Paper sticks, 10 mm thick and 300 mm long, roll down a hopper onto a drum that takes them one by one; this is the hopper's front wall. In the section across the sticks, measure from the drum's axis. The drum's radius is 40 mm, and the wall must end beside it, about level with its axis, without touching and without letting a stick through. Two end plates, 345 mm apart, hold the wall; they reach 190 mm to the front and 167 mm up. The hopper should hold 250 sticks, 1.5 kg in all, and they must roll down without help to the last one. The sticks touch food. The whole hopper also slopes 35° lengthwise. 1,200 machines a year need one each.

The sticks must run empty by gravity, so the wall rises from the drum at 45°, steep enough for round paper sticks to roll. It starts 41.5 mm in front of the drum's axis and 1 mm above it. That leaves a gap of 1.5 mm to the drum, far too small for a 10 mm stick.

The slope runs 200 mm, until it is 183 mm in front of the axis. There a single fold turns it upright for the last 24.5 mm, to the top of the end plates. The fold keeps the wall inside the plates' front edge, holds the top layers of sticks and stiffens the free edge.

I cut it by laser from 1.5 mm stainless 304, which needs no coating near food. It carries at most 15 N of sticks over 345 mm, so no rib is needed. Its two ends butt against the end plates and are welded.

CAD program (CadQuery, mm):

```python
"""Magazine side, the hopper's front wall. x runs along the sticks, y to the rear, z up; the drum's axis is at y = -42, z = 48."""

import math
import cadquery as cq

SHEET = 2
THIN = 1.5
CHUTE_ENDS = (70, 417)
CHUTE_YS = (-232, 90)
CHUTE_H = 215
DRUM_AT = (-42, 48)
DRUM_R = 40

FRONT_LIP = (DRUM_AT[0] - DRUM_R - 1.5, DRUM_AT[1] + 1)
FRONT_KNEE = (CHUTE_YS[0] + 7, sum(FRONT_LIP) - CHUTE_YS[0] - 7)

# The outer face lies THIN in front of the inner one; the sheet bends by 45 degrees at the knee.
OUTER_LIP = (FRONT_LIP[0] - THIN / math.sqrt(2), FRONT_LIP[1] - THIN / math.sqrt(2))
OUTER_KNEE = (FRONT_KNEE[0] - THIN, FRONT_KNEE[1] - THIN * math.tan(math.radians(22.5)))
points = [
    FRONT_LIP,
    FRONT_KNEE,
    (FRONT_KNEE[0], CHUTE_H),
    (OUTER_KNEE[0], CHUTE_H),
    OUTER_KNEE,
    OUTER_LIP,
]

x0, x1 = CHUTE_ENDS[0] + SHEET, CHUTE_ENDS[1]
middle = (x0 + x1) / 2

wall = (
    cq.Workplane("YZ", origin=(x0, 0, 0))
    .polyline(points)
    .close()
    .extrude(x1 - x0)
    # inside and outside of the bend
    .edges(cq.selectors.NearestToPointSelector((middle, *FRONT_KNEE)))
    .fillet(THIN)
    .edges(cq.selectors.NearestToPointSelector((middle, *OUTER_KNEE)))
    .fillet(2 * THIN)
)

result = wall
```
